The electronics on top of a quadcopter's hub need a cover. Heights are from the hub plate's upper face, positions from its centre, y toward the tail.

- Hub plate: 158 mm wide, 165 long.
- Beneath the cover: boxes up to 18 mm high, the outermost with corners at (±20, 80) and 13 mm high. Leads loop up to 42 mm near the middle.
- Four rubber grommets at (±73.5, ±22): bore 3 mm, top at 1.5 mm, 4.5 mm high.
- A satellite receiver, 34 x 30 mm and 17 g, sits on top with open sky above. Its two plugs, each under 10 mm across, pass through to the inside.
- Propeller tips pass 172 mm from the centre on the diagonals.
- It comes off by hand, without tools, and stays on in flight and in 5 g landings.
- Sun, dew and dust. Light weight matters.
- 3,000 a year.

Sun and a thin domed shape point to moulded ASA, which weathers better than ABS. The wall is 1.1 mm to save weight, and the dome's double curve stiffens it.

The shell is 188 mm wide, about 224 long and 53 high at its top, so it overhangs the plate all round and clears the looped leads. It stays well inside the propeller tips. A low bead runs from nose to tail.

On top, a flat pad of 32 x 28 mm carries the receiver, with an 11 mm hole for its plugs.

Four pegs reach down to the grommets. Crossed ribs, about 7 mm wide, keep them straight and stop on the grommet's top, which holds the rim 2.5 mm off the plate. Each tip is 3.3 mm across, tight in the 3 mm bore. One barb on each peg's outer side stands 0.6 mm proud and catches under the grommet. Its 45 degree back lets a firm pull release it.

CAD program (FreeCAD, mm):

```python
"""Canopy. z = 0 at its rim, 2.5 above the hub plate's upper face. ARM_Z, UPPER_Z (the plate's underside) and CANOPY_Z (the rim) are heights in the whole craft."""

import math

import FreeCAD as App
import Part
from FreeCAD import Vector

DRAFT = 0.6  # of moulded walls
ARM_Z = 252
GAP, PLATE_T = 22, 1.5
UPPER_Z = ARM_Z + GAP / 2
CANOPY_X, CANOPY_Y, CANOPY_H, CANOPY_WALL, CANOPY_Z = 94, 110, 50, 1.1, 267
CANOPY_PLAN, CANOPY_CROWN = 2.8, 2.4  # fullness in plan and in section: 2 is an ellipse
SPINE_R, SPINE_H = 5, 2.2
PAD, PAD_Y, PAD_H = (32, 28), 6, 53  # seat of the satellite module
PEG_AT, PEG_D, PEG_RIB, BARB, BARB_W, PAD_HOLE = (73.5, 22), 3.3, 7, 0.6, 1.3, 11  # the pegs snap into grommets
RUBBER_GROMMET_F = 1.5  # flange thickness, each side
RUBBER_GROMMET_H = 4.5  # height over all


def four(x, y):
    return [(x, y), (-x, y), (-x, -y), (x, -y)]


def polar(radius, angle):
    return radius * math.cos(math.radians(angle)), radius * math.sin(math.radians(angle))


def lean(height, taper=DRAFT):
    return height * math.tan(math.radians(taper))


def oblong(w, h, r, at, z):
    """Outline of a rectangle at height z, with corners of radius r."""
    x, y = at
    if not r:
        corners = [Vector(x + i, y + j, z) for i, j in four(w / 2, h / 2)]
        return Part.makePolygon(corners + corners[:1])
    arcs = []
    for k, (i, j) in enumerate(four(w / 2 - r, h / 2 - r)):
        arcs.append(Part.makeCircle(r, Vector(x + i, y + j, z), Vector(0, 0, 1), 90 * k, 90 * k + 90))
    edges = []
    for k, arc in enumerate(arcs):
        following = arcs[(k + 1) % 4]
        edges += [arc, Part.makeLine(arc.Vertexes[-1].Point, following.Vertexes[0].Point)]
    return Part.Wire(edges)


def rise(w, h, r, at, z0, z1, taper=DRAFT):
    """An oblong, extruded from z0 to z1 and narrowing on the way."""
    d = lean(abs(z1 - z0), taper)
    ends = [oblong(w, h, r, at, z0), oblong(w - 2 * d, h - 2 * d, r - d if r else 0, at, z1)]
    return Part.makeLoft(ends, True, True)


def crown(turn):
    """Share of the rim's size and of the height, at an angle from the rim (0) to the top (90)."""
    c, s = polar(1, turn)
    radius = (c ** CANOPY_CROWN + s ** CANOPY_CROWN) ** (-1 / CANOPY_CROWN)
    return radius * c * (1 - 0.015 * radius * s), radius * s


def dome(inset=0.0):
    """The canopy's smooth body, or the room that lies inset within it."""
    sections = []
    for turn in range(0, 85, 6):
        size, height = crown(turn)
        ring = []
        for k in range(32):
            c, s = polar(1, 11.25 * k)
            radius = size * (abs(c) ** CANOPY_PLAN + abs(s) ** CANOPY_PLAN) ** (-1 / CANOPY_PLAN)
            ring.append(Vector(radius * c * (CANOPY_X - inset), radius * s * (CANOPY_Y - inset), height * (CANOPY_H - inset)))
        curve = Part.BSplineCurve()
        curve.interpolate(Points=ring, PeriodicFlag=True, Parameters=[float(k) for k in range(33)])
        sections.append(Part.Wire([curve.toShape()]))
    return Part.makeLoft(sections, True, False, False, 8)


def spine(inset=0.0):
    """The bead that runs over the canopy from nose to tail. Its ends reach below the rim."""
    sunk = SPINE_R - SPINE_H
    front = [(-crown(turn)[0] * (CANOPY_Y - sunk), crown(turn)[1] * (CANOPY_H - sunk)) for turn in range(0, 90, 10)]
    points = [(front[0][0] - 0.2, -6), *front, (0, front[-1][1] + 0.3)]
    points += [(-y, z) for y, z in points[-2::-1]]
    path = Part.BSplineCurve()
    path.interpolate([Vector(0, y, z) for y, z in points])
    start = Vector(0, *points[0])
    circle = Part.makeCircle(SPINE_R - inset, start)
    circle.rotate(start, Vector(0, 0, 1), 90)  # keeps the seam inside the dome
    return Part.Wire([path.toShape()]).makePipeShell([Part.Wire([circle])], True, False)


def canopy_body(inset=0.0):
    pad = rise(PAD[0] - 2 * inset + 1, PAD[1] - 2 * inset + 1, 4 - inset, (0, PAD_Y), PAD_H - 10, PAD_H - inset, 3)
    # the block below the rim trims the spine and leaves the underside in one face
    below = Part.makeBox(2 * CANOPY_X + 20, 2 * CANOPY_Y + 20, 20, Vector(-CANOPY_X - 10, -CANOPY_Y - 10, -20))
    return dome(inset).multiFuse([spine(inset), pad, below]).cut(below)


PEG_SHOULDER = UPPER_Z + PLATE_T + RUBBER_GROMMET_F - CANOPY_Z
BARB_Z = PEG_SHOULDER - RUBBER_GROMMET_H - BARB  # its crest

shoulder, tip, flank = PEG_SHOULDER, BARB_Z - 2.8, PEG_AT[0] + PEG_D / 2
peg_h = CANOPY_H - 10 - shoulder
room = dome(CANOPY_WALL / 2).fuse(Part.makeBox(2 * CANOPY_X, 2 * CANOPY_Y, 10, Vector(-CANOPY_X, -CANOPY_Y, -10)))
pegs = []  # cross-ribbed pegs for the grommets
for x, y in four(*PEG_AT):
    rib = rise(PEG_RIB + 1, BARB_W + 1, 0, (x, y), CANOPY_H - 10, shoulder)
    cross_rib = rise(1.7, PEG_RIB + 1, 0, (x, y), CANOPY_H - 10, shoulder)
    boss = Part.makeCone(PEG_D / 2, PEG_D / 2 + lean(peg_h), peg_h, Vector(x, y, shoulder))
    post = Part.makeCylinder(PEG_D / 2, shoulder - tip - 1.2, Vector(x, y, tip + 1.2))
    point = Part.makeCone(PEG_D / 2 - 0.6, PEG_D / 2, 1.2, Vector(x, y, tip))
    # barbs: 20 degrees going in, 45 coming out
    side = math.copysign(1, x)
    profile = [(flank - 0.4, BARB_Z + BARB + 0.4), (flank - 0.4, tip + 0.1), (flank + BARB, BARB_Z)]
    corners = [Vector(side * u, y - BARB_W / 2, v) for u, v in profile]
    barb = Part.Face(Part.makePolygon(corners + corners[:1])).extrude(Vector(0, BARB_W, 0))
    peg = rib.multiFuse([cross_rib, boss, post, point, barb]).removeSplitter()
    pegs.append(peg.common(room))

canopy = canopy_body().cut(canopy_body(CANOPY_WALL))
canopy = canopy.multiFuse(pegs)
canopy = canopy.cut(Part.makeCylinder(PAD_HOLE / 2, 3, Vector(0, PAD_Y, PAD_H - 3)))  # passes the module's plugs

result = canopy
Part.show(result)
```
